The part under a transformer cabinet's two doors shuts the space down to the pad, stops the doors and guides their stays. Depths are from the cabinet's front, heights from the pad, widths from the middle.

- The posts at its ends are 1,240 mm apart.
- The doors' lower edge is at 190 mm, and they are 20 mm deep. Their seal, 12 mm wide, presses backward at 200 mm.
- Each stay ends in a 7.9 mm pin at 210 mm height. It travels sideways, 60 mm deep, from 169 mm (shut) to 462 mm (100° open).
- Each door must lock open at 90° or more; wind puts up to 710 N in its stay.
- A latch rod, 8 × 22 mm, drops to 192 mm, 33 to 41 mm deep and 185 mm to the right.
- M12 anchors: 24 mm deep, 560 mm to either side.
- Outdoors, IP33; 300 a year.

Front, door stop and stay track come from one strip of 2 mm DC01, laser-cut and folded four times.

From the pad a plain face rises to 186 mm, 4 mm under the doors. The sheet then steps back 20 mm and up to 210 mm. This rebate stops the doors and gives their seal a flat face. The top runs back to 85 mm deep as the track.

Two slots, 8.6 mm wide, guide the stays' pins. Near its outer end each has a notch 10 mm deep toward the rear. The stay's pin is pushed back into it, and the door stays open at about 94°. At 710 N the pin bears on the edge with 710 / (7.9 × 2) = 45 MPa.

The latch rod's slot is 11 × 34 mm. It leaves 0.3 mm in front of the rod, where a pulled door bears. The foot's flange takes the anchors in 13.5 mm holes.

The part in build123d (millimetres):

```python
"""Sill. The stays run in its two slots; pushed into the notch at the end, a stay holds its door open."""

from math import sqrt
from build123d import *

SIDES = (-1, 1)  # LV side, HV side
CLEAR = {5: 5.5, 6: 6.6, 8: 9, 10: 11, 12: 13.5, 16: 17}
SHEET_T = 2
CAB_D, CAB_W = 590, 1320
JAMB_W = 40
OPENING_W = CAB_W - 2 * JAMB_W
SILL_HOLE_IN = 24
SILL_HOLE_Y = 560
DOOR_Z0 = 190
DOOR_D = 20
DOOR_GAP = 4
DOOR_SWING = 100
DOOR_LAP = 20
TRACK_D = 85
TRACK_Z0 = DOOR_Z0 + DOOR_LAP
KNUCKLE_D = 16
PIN_D = 8
HINGE_X = -CAB_D - KNUCKLE_D / 2
HINGE_Y = (OPENING_W - DOOR_GAP) / 2
HEAVY_LINK_T = 5
LINK_PLAY = 0.3
SLIDER_PLAY = 0.6
STAY_L = 280
STAY_PIN_X = -550
STAY_PIN_Y = HINGE_Y - 170
STAY_SLOT_X = -530
STAY_NOTCH = 10
LOCK_Y = -185
CAM_X = -562
ROD_X = CAM_X + HEAVY_LINK_T
ROD_SLOT = (11, 34)


def outline(corners, plane=Plane.XY):
    """A polygon of (u, v) or (u, v, corner radius)."""
    points = [c[:2] for c in corners]
    if sum(a[0] * b[1] - a[1] * b[0] for a, b in zip(points, points[1:] + points[:1])) < 0:
        points.reverse()
    with BuildSketch(plane) as sketch:
        Polygon(*points, align=None)
        for corner in corners:
            if len(corner) > 2 and corner[2]:
                fillet(sketch.vertices().sort_by_distance((*corner[:2], 0))[0], corner[2])
    return sketch.sketch


def folded(path, t, plane=Plane.XY, r=None):
    """The section of a sheet along its middle line, bent square at each point; the inside radius is r, or one thickness."""
    r = r or t
    points = [Vector(p) for p in path]
    lefts = [Vector(a.Y - b.Y, b.X - a.X).normalized() for a, b in zip(points, points[1:])]
    faces = {1: [], -1: []}
    for point, before, after in zip(points, lefts[:1] + lefts, lefts + lefts[-1:]):
        turn = before.cross(after).Z
        for side, corners in faces.items():
            corner = point + (before + after) * (side * t / 2 / (1 + before.dot(after)))
            corners.append((corner.X, corner.Y, 0 if abs(turn) < 0.01 else r if turn * side > 0 else r + t))
    return outline(faces[1] + faces[-1][::-1], plane)


def stay_reach(swing):
    """How far from the cabinet's middle a stay's slider stands when its door is open by swing."""
    pin = Vector(STAY_PIN_X - HINGE_X, HINGE_Y - STAY_PIN_Y).rotate(Axis.Z, swing)
    return HINGE_Y - pin.Y - sqrt(STAY_L ** 2 - (STAY_SLOT_X - HINGE_X - pin.X) ** 2)


def door_rail(edge, way):
    """Sill or header, from its outer edge at z = 0 to the doors' edge: face, rebate, and the track that takes the latch rod."""
    m = SHEET_T / 2
    face, track = edge - DOOR_GAP - m, edge + DOOR_LAP - m
    path = [(JAMB_W, m), (m, m), (m, face), (DOOR_D + m, face), (DOOR_D + m, track), (TRACK_D, track)]
    with BuildPart() as rail:
        extrude(folded([(x, way * z) for x, z in path], SHEET_T, Plane.XZ), OPENING_W / 2, both=True)
        with Locations((CAB_D + ROD_X - LINK_PLAY + ROD_SLOT[0] / 2, LOCK_Y, way * track)):
            Box(*ROD_SLOT, SHEET_T, mode=Mode.SUBTRACT)
    return rail.part


rail, outer, inner = door_rail(DOOR_Z0, 1), stay_reach(DOOR_SWING) + (PIN_D - 0.1) / 2, stay_reach(0) - 10
with BuildPart() as sill:
    add(rail)
    with BuildSketch(Plane.XY.offset(TRACK_Z0)):
        with Locations(*[(CAB_D + STAY_SLOT_X, s * (outer + inner) / 2) for s in SIDES]):
            SlotOverall(outer - inner, PIN_D + SLIDER_PLAY, rotation=90)
        with Locations(*[(CAB_D + STAY_SLOT_X + STAY_NOTCH / 2, s * (outer - STAY_NOTCH)) for s in SIDES]):
            SlotCenterToCenter(STAY_NOTCH, PIN_D + SLIDER_PLAY)
    extrude(amount=-SHEET_T, mode=Mode.SUBTRACT)
    with Locations(*[(SILL_HOLE_IN, s * SILL_HOLE_Y, 0) for s in SIDES]):
        Hole(CLEAR[12] / 2, SHEET_T)

result = sill.part
```
